A small gearmotor focuses an underwater microscope by turning the nickel-plated brass sleeve that carries its objective. This is the gear on the motor.

Measure from the motor's mounting face, along its shaft. The shaft is 3 mm thick and ends at 12 mm, with a flat 0.3 mm deep from 5.5 mm on. The bracket round it fills the first 4 mm. The sleeve has 60 teeth of module 0.5 and 20° pressure angle, on an axis 26.5 mm away. Its teeth reach from 11 to 19 mm in mid travel, and the sleeve moves 1 mm either way as it turns.

The motor can give 0.06 N m at its peak. Nothing may extend beyond 13.5 mm from the shaft's axis. Grease on open teeth isn't welcome near the optics. Twenty a year.

The centre distance fixes the teeth: 2 × 26.5 / 0.5 − 60 = 46. The gear is then 24 mm across and fits the 13.5 mm radius.

The teeth run from 12 to 18 mm, a face of 6 mm. At both ends of the sleeve's travel its teeth still cover that whole width. They are cut 0.06 mm thin for backlash.

Acetal runs dry on the plated sleeve. The peak torque gives 0.06 / 0.0115 = 5 N at the pitch circle, or about 4 MPa at the tooth root, which acetal bears easily.

A 14 mm hub fills 5.5 to 12 mm, just where the shaft has its flat. An M3 set screw, 3 mm from the hub's end, bears on it. The teeth overhang the shaft's end, which is acceptable at 5 N.

The blank is turned from rod and the teeth are hobbed on its reamed bore, so they run true to the shaft.

The part in CadQuery (millimetres):

```python
"""Focus pinion. z = 0 is the hub's end, 5.5 mm from the motor's mounting face, and z points away from the motor."""

import math
import cadquery as cq

LEAD_IN = 0.3
MOTOR_SHAFT = 3
COUPLING_SCREWS = (3, 10)
MODULE = 0.5
PINION_TEETH = 46
BACKLASH = 0.06
PINION_HUB = (14, 6.5)
PINION_FACE = 6


def involute(teeth, phase=0):
    """The outline of a spur gear of 20 degrees pressure angle, with a tooth at phase."""
    pitch = MODULE * teeth / 2
    base, rise = pitch * math.cos(math.radians(20)), lambda a: math.tan(a) - a
    half = lambda r: (math.pi * MODULE / 2 - BACKLASH) / (2 * pitch) + rise(math.radians(20)) - rise(math.acos(base / r))
    radii = (pitch - 1.25 * MODULE, pitch - 0.4 * MODULE, pitch + 0.3 * MODULE, pitch + MODULE)
    flanks = [(r, -half(r)) for r in radii] + [(r, half(r)) for r in reversed(radii)]
    turns = [math.radians(phase) + 2 * math.pi * k / teeth for k in range(teeth)]
    return [(r * math.cos(t + a), r * math.sin(t + a)) for t in turns for r, a in flanks]


hub_d, hub = PINION_HUB
pinion = (
    cq.Workplane("XY")
    .circle(hub_d / 2)
    .extrude(hub)
    .faces(">Z")
    .workplane()
    .polyline(involute(PINION_TEETH))
    .close()
    .extrude(PINION_FACE)
    .faces("<Z")
    .workplane()
    .hole(MOTOR_SHAFT)
    .faces("<Z")
    .edges(cq.selectors.RadiusNthSelector(0))
    .chamfer(LEAD_IN)
)
coupling_screw = cq.Workplane("XZ", origin=(0, 0, COUPLING_SCREWS[0])).circle(3 / 2).extrude(-hub_d)

result = pinion.cut(coupling_screw)
```
